Two solid-state relays in a furnace base give off 30 W together, and this part must pass it to air that rises by itself from slots in the floor. Measured from the middle of its upright seat, the relays' 45 × 58 mm bases lie at 30 mm to either side, each on two M4 screws 47.6 mm apart vertically, while a 1.5 mm steel plate with a window for the relays bears on the same face and is held by M4 screws at ±60 mm across and ±55 mm up. There is 150 mm of width between neighbouring screws, and 60 are needed a year.

Still air calls for area and upright channels. A finned 6063 extrusion gives both, and a 130 mm length sawn from the bar needs only drilling and tapping.

The profile is 140 mm wide, with an 8 mm base and 14 fins. The fins are 32 mm high and taper from 3 to 1.6 mm, and they run vertically in use. Fins and base expose about 0.13 m². At an assumed 5 W/m²K, 30 W raises the sink by some 46 °C, which is to be measured.

The fins stand at 10 mm pitch, so the screws at 30 and 60 mm from the middle all fall between two fins. A screw that comes through the base meets no metal there. The 8 mm base gives M4 more than ten threads and spreads the heat from the relays to the outer fins.

The model, in FreeCAD:

```python
"""Heat sink, laid flat: the middle of its seat is the origin, the fins point to -z, and y is up in use."""

import FreeCAD as App
import Part
from FreeCAD import Vector

SINK_W = 140
SINK_H = 130
SINK_BASE = 8
FIN_H, FIN_ROOT, FIN_TIP, FINS = 32, 3, 1.6, 14
SINK_SCREWS = [(u, v) for u in (-60, 60) for v in (-55, 55)]
RELAYS = (-30, 30)
RELAY_HOLES = 47.6
RELAY_SCREWS = [(u, v * RELAY_HOLES / 2) for u in RELAYS for v in (-1, 1)]
M4 = 4

# Outline of the base and its fins, as (x, z)
outline = [(-SINK_W / 2, 0), (-SINK_W / 2, -SINK_BASE)]
for i in range(FINS):
    x = (i + 0.5) * SINK_W / FINS - SINK_W / 2
    outline += [
        (x - FIN_ROOT / 2, -SINK_BASE),
        (x - FIN_TIP / 2, -SINK_BASE - FIN_H),
        (x + FIN_TIP / 2, -SINK_BASE - FIN_H),
        (x + FIN_ROOT / 2, -SINK_BASE),
    ]
outline += [(SINK_W / 2, -SINK_BASE), (SINK_W / 2, 0)]

points = [Vector(x, -SINK_H / 2, z) for x, z in outline]
profile = Part.Face(Part.makePolygon(points + points[:1]))
sink = profile.extrude(Vector(0, SINK_H, 0))

holes = [
    Part.makeCylinder(M4 / 2, SINK_BASE, Vector(u, v, -SINK_BASE))
    for u, v in SINK_SCREWS + RELAY_SCREWS
]

result = sink.cut(holes)
Part.show(result)
```
